Thirty times a year we need the outer side plate of a powered right hip, which holds the joint's outer bearing. From the hip axis, with "up" meaning toward the joint's spring housing, the housing's end face has M3 threads 29 mm to either side at 63 mm up and 31.5 mm at 44 mm up, and one of its walls, the right-hand one seen from outside, runs on past the axis, 42 mm to the side and down to 14 mm below, and needs covering. The bearing is 27 mm outside and 4 mm wide, carries 640 N radially and must slip off by hand; a lid closes the outside with M3 screws 20 mm to either side at 48 mm up and one 17.5 mm below the axis, and a circuit board under the lid plugs inward through this part with a 5 mm square connector at 36 mm up.

The plate is as thick as the bearing, 4 mm, so the bearing lies flush and the lid can keep it in. At 640 N the seat sees 640/(27 × 4) = 6 MPa. The bore is 27.02 mm, a sliding fit, so the plate comes off without a puller.

It is milled from 7075-T6 and anodised. Four countersunk M3 screws hold it to the housing, so no heads stand under the lid or catch clothing. The lid's three screws have threads through the plate.

A rounded triangular window between the bearing and the upper screws lets the connector through with room to spare, and takes out metal. About 6.5 mm is left between it and the bearing's bore.

The outline follows the housing and then swings out to one side over the end of the long wall, so the gap there is closed. The outer edge has a 0.5 mm chamfer.

The part in CadQuery (millimetres):

```python
"""Right hip cheek."""

import math
import cadquery as cq

OUTER_BEARING = (20, 27, 4)
HOOD_TOP = 68
VISOR = 42
HOOD_HIGH_SCREWS, HOOD_LOW_SCREWS = [(-29, 63), (29, 63)], [(-31.5, 44), (31.5, 44)]
OUTER_CHEEK_T = 4
LID_SCREWS = [(-20, 48), (20, 48), (0, -17.5)]
SLIP = 0.02
CLEARANCE = {2.5: 2.9, 3: 3.4, 4: 4.5, 5: 5.5, 6: 6.6}


def around(*circles):
    """A closed wire of tangents, anticlockwise round circles (x, y, radius)."""
    normals = []
    for a, b in zip(circles, circles[1:] + circles[:1]):
        normals.append(math.atan2(b[1] - a[1], b[0] - a[0]) - math.acos((a[2] - b[2]) / math.dist(a[:2], b[:2])))
    profile = cq.Workplane("XY")
    for k, (x, y, r) in enumerate(circles):
        sweep = (normals[k] - normals[k - 1]) % math.tau
        turns = [normals[k - 1] + sweep * f for f in (0, 0.5, 1)]
        start, middle, end = [(x + r * math.cos(t), y + r * math.sin(t)) for t in turns]
        profile = profile.lineTo(*start) if k else profile.moveTo(*start)
        profile = profile.threePointArc(middle, end)
    return profile.close()


CHEEK_CORNERS = [(-30, HOOD_TOP - 4, 4), (-31, 44, 5)]


def make_right_hip_cheek():
    window = (
        cq.Workplane("XY")
        .polyline([(0, 16), (22, 43), (-22, 43)])
        .close()
        .extrude(OUTER_CHEEK_T)
        .edges("|Z and <Y")
        .fillet(7)
        .edges("|Z and >Y")
        .fillet(6.5)
    )
    bearing_d = OUTER_BEARING[1] + SLIP  # H7 for the 6704, which the lid keeps in
    return (
        around((0, 0, 23), (VISOR - 3, -11, 3), (VISOR - 20, 10, 20), (30, HOOD_TOP - 4, 4), *CHEEK_CORNERS)
        .extrude(OUTER_CHEEK_T)
        .faces(">Z")
        .edges()
        .chamfer(0.5)
        .cut(window)
        .faces(">Z")
        .workplane(origin=(0, 0, 0))
        .pushPoints([(0, 0)])
        .cskHole(bearing_d, bearing_d + 2 * 0.3, 90)
        .pushPoints(HOOD_HIGH_SCREWS + HOOD_LOW_SCREWS)
        .cskHole(CLEARANCE[3], 2.24 * 3, 90)  # ISO 10642
        .pushPoints(LID_SCREWS)
        .hole(3)
    )


result = make_right_hip_cheek()
```
